A wheeled control cabinet for a training robot houses a 30 kg controller, which stands on a pair of parallel rails. Design the rail.

- It runs between two welded steel end rails, 25.4 mm high, whose inner faces are 1,720.8 mm apart. Datum: the middle between them, x to the right.
- Two of the controller's four feet, 30 mm across, stand on each rail, at x = -470 and x = -80. Each foot brings 74 N.
- Four brackets hold the controller down, two on each rail. Each lies flat on the rail and needs an M6 thread from above, at x = -522 and x = -28 on the rail's centreline.
- The underside of the rail can't be reached once the cabinet is built.
- Dry indoor use; the cabinet is coated after welding.
- 200 a year.

The rail is a long beam with light loads near its left half, and it has to be welded at both ends. Steel box tube, 38.1 x 25.4 x 3 mm, suits both, and sawing it to 1,720.8 mm is all the forming it needs. Its height matches the end rails.

The largest bending moment, with the rail's own 4.5 kg, is about 57 N m. Near the right-hand nut hole, where the top wall is cut, the stress is about 28 MPa, against 235 MPa yield. Even with both loads at mid-span the sag would be only 2.9 mm.

A 3 mm wall is too thin for a good M6 thread, and nobody can hold a nut below. Each screw place is therefore a 9 mm hole for a blind rivet nut. Its mouth is countersunk to 11 mm, so the nut's head lies flush and the bracket sits flat. The holes are drilled after the frame is welded, which keeps weld shrinkage out of their positions.

The model, in build123d:

```python
"""Shelf rail."""

import math
from functools import cache
from build123d import *

RIVET_NUT = (9, 11, 14)
LENGTH = 1800
SKIN = 1.52
TUBE = 38.1
TUBE_LOW = 25.4
TUBE_WALL = 3
INNER_X = LENGTH / 2 - SKIN
CONTROLLER_AT = (-275, 590)
CONTROLLER_W = 450
BRACKET_HOLES = (22, 32)
AXES = {"X": Vector(1, 0, 0), "Y": Vector(0, 1, 0), "Z": Vector(0, 0, 1)}
CENTRE, CUT = [(0, 0)], Mode.SUBTRACT


def point(axis, w, u=0, v=0):
    return Vector({"X": (w, u, v), "Y": (u, w, v), "Z": (u, v, w)}[axis])


def corners(w, h, at=(0, 0)):
    return [(at[0] + i * w / 2, at[1] + j * h / 2) for i, j in ((-1, -1), (1, -1), (1, 1), (-1, 1))]


def outline(axis, w, points, r=0):
    """A closed outline across the axis at w, through corners (u, v) or (u, v, radius)."""
    spots, bends = [point(axis, w, *p[:2]) for p in points], []
    for k, p in enumerate(spots):
        radius, a, b = points[k][2] if len(points[k]) > 2 else r, (spots[k - 1] - p).normalized(), (spots[(k + 1) % len(spots)] - p).normalized()
        half = math.radians(a.get_angle(b)) / 2
        bends.append((p + a * radius / math.tan(half), p + (a + b).normalized() * (radius / math.sin(half) - radius), p + b * radius / math.tan(half)) if radius else (p,))
    edges = []
    for bend, following in zip(bends, bends[1:] + bends[:1]):
        edges += [Edge.make_three_point_arc(*bend)] if len(bend) > 1 else []
        edges += [Edge.make_line(bend[-1], following[0])] if (bend[-1] - following[0]).length > 1e-6 else []
    return Wire(edges)


def pad(axis, a, b, w, h, at=CENTRE, r=0, mode=Mode.ADD):
    """Extrudes a rectangle with corner radius r at each place."""
    extrude([Face(outline(axis, a, corners(w, h, p), r)) for p in at], b - a, dir=AXES[axis], mode=mode)


def turned(axis, profile, at=CENTRE, mode=Mode.ADD):
    """Revolves a profile of (radius, place along the axis[, corner radius]) about each place."""
    solid = Solid.revolve(Face(outline("Y", 0, profile)), 360, Axis.Z)
    add([Plane(point(axis, 0, *p), z_dir=AXES[axis]) * solid for p in at], mode=mode)


def rivet_nut_holes(axis, a, b, at):
    body, head, _ = RIVET_NUT
    turned(axis, [(0, a), (head / 2, a), (body / 2, a + math.copysign((head - body) / 2, b - a)), (body / 2, b), (0, b)], at, CUT)


def tube(axis, a, b, w, h, wall=TUBE_WALL):
    pad(axis, a, b, w, h, r=wall + 1)
    pad(axis, a, b, w - 2 * wall, h - 2 * wall, r=1, mode=CUT)


SHELF_NUTS = [CONTROLLER_AT[0] + way * (CONTROLLER_W / 2 + BRACKET_HOLES[0]) for way in (-1, 1)]


@cache
def make_shelf_rail():
    with BuildPart() as rail:
        tube("X", TUBE - INNER_X, INNER_X - TUBE, TUBE, TUBE_LOW)
        rivet_nut_holes("Z", TUBE_LOW / 2, TUBE_LOW / 2 - TUBE_WALL, [(x, 0) for x in SHELF_NUTS])
    return rail.part


result = make_shelf_rail()
```
